- The pin catches a star wheel on a motor shaft when power fails, and so locks a robot joint in any attitude.
- Datum: top face of its guide, on the pin's axis. The guide is a 5 mm reamed bore.
- A spring 4.4 mm across pushes from below. Its upper end is at −16 mm with the pin down.
- The star's arms are 1.8 mm thick, with their underside at +4 mm. Their tips pass 2.3 mm from the pin's axis.
- A solenoid pushes from above. Its end stands at +16.4 mm when down, and 3.5 mm higher when released.
- A circuit board with a 4 mm hole lies from +18.8 to +20.4 mm.
- Down, the arms must run free. Up, they must be caught over their full thickness.
- Tips strike at up to 13.7 m/s, then press with up to 86 N.
- The solenoid starts with only 0.55 N.
- Quantity: 30,000 a year.

A collar does the catching, because the pin's travel is short. It is 12 mm across and 2.5 mm thick. Down, its top lies 1.5 mm under the arms. Up, it covers 3.5 to 6 mm, which takes in the whole arm, and it overlaps the tips by 3.7 mm.

Above the collar the pin narrows to 3 mm. The tips then pass it with 0.8 mm to spare, where a 5 mm neck would be hit. The neck also enters the board's hole freely, and ends at 16.4 mm under the solenoid.

The shank is 4.96 mm in diameter and 16 mm long. The steady 86 N acts 4.9 mm above the guide and bends it by about 35 MPa; the blow is what asks for a hard steel. Stainless 420 is turned, hardened to 50 HRC and ground on the shank, so that it slides under the weak push. No grinding wheel can reach into a sharp corner under the collar; the guide leaves only 0.02 mm round the shank, so what the wheel left there would hold the collar off it. The shank therefore has an undercut right under the collar, 1 mm wide and 0.2 mm deep, with its corners rounded by the tool's 0.2 mm nose. With the pin up, the 86 N bends it there by about 22 MPa, less than at the guide. The pin weighs about 5 g.

The model, in CadQuery:

```python
"""Brake pin."""

import cadquery as cq

BEARING_W = 7
WAVE_ROOM = 3
BOARD_T = 1.6
LOW_SPACER = 15
PIN_D, PIN_SHANK, PIN_COLLAR_D, PIN_COLLAR, PIN_NECK_D = 5, 16, 12, 2.5, 3
PIN_UNDERCUT = (1, 0.2)  # width, depth: the grinding wheel runs out here; its corners are drawn without the tool's radius
PUSH_PIN = 3.5
PUSH_HEAD = 0.5
STAR_T = 1.8
WASHER_T = 1.2
FACING_T = 0.8
RETAINER_T = 1
DISC_HUB = 3


class Module:
    """One size of joint. z runs from the output face to the lid."""

    def __init__(s, hub, gear_w, stack, winding):
        s.seat = hub + gear_w  # of the gear
        s.stack_z = s.seat + 2.5 + winding
        s.floor = s.stack_z + stack + winding + 1.5  # of the motor cup
        s.star_z = s.floor + BEARING_W
        s.arms_z = s.star_z + WASHER_T + FACING_T
        s.clutch_z = s.arms_z + STAR_T + FACING_T + WASHER_T  # foot of its spring
        s.retainer_z = s.clutch_z + WAVE_ROOM
        s.guide_z = s.star_z - 2  # top of the brake pin's boss
        s.disc_z = s.retainer_z + RETAINER_T + 1
        s.shaft_end = s.disc_z + DISC_HUB
        s.post_z = s.shaft_end + 3 - LOW_SPACER
        s.board_z = s.post_z + LOW_SPACER
        s.board_top = s.board_z + BOARD_T


LARGE = Module(hub=16, gear_w=42, stack=29, winding=3.5)


def brake_pin_section():
    r, tall = PIN_D / 2 - 0.02, LARGE.board_top - LARGE.guide_z - PUSH_PIN - PUSH_HEAD
    width, depth = PIN_UNDERCUT
    return [(0, -PIN_SHANK), (r - 0.2, -PIN_SHANK), (r, 0.3 - PIN_SHANK), (r, -width), (r - depth, -width), (r - depth, 0),
            (PIN_COLLAR_D / 2, 0), (PIN_COLLAR_D / 2, PIN_COLLAR),
            (PIN_NECK_D / 2, PIN_COLLAR), (PIN_NECK_D / 2, tall), (0, tall)]


points = brake_pin_section()

result = cq.Workplane("XZ").polyline(points).close().revolve(360, (0, 0, 0), (0, 1, 0))
```
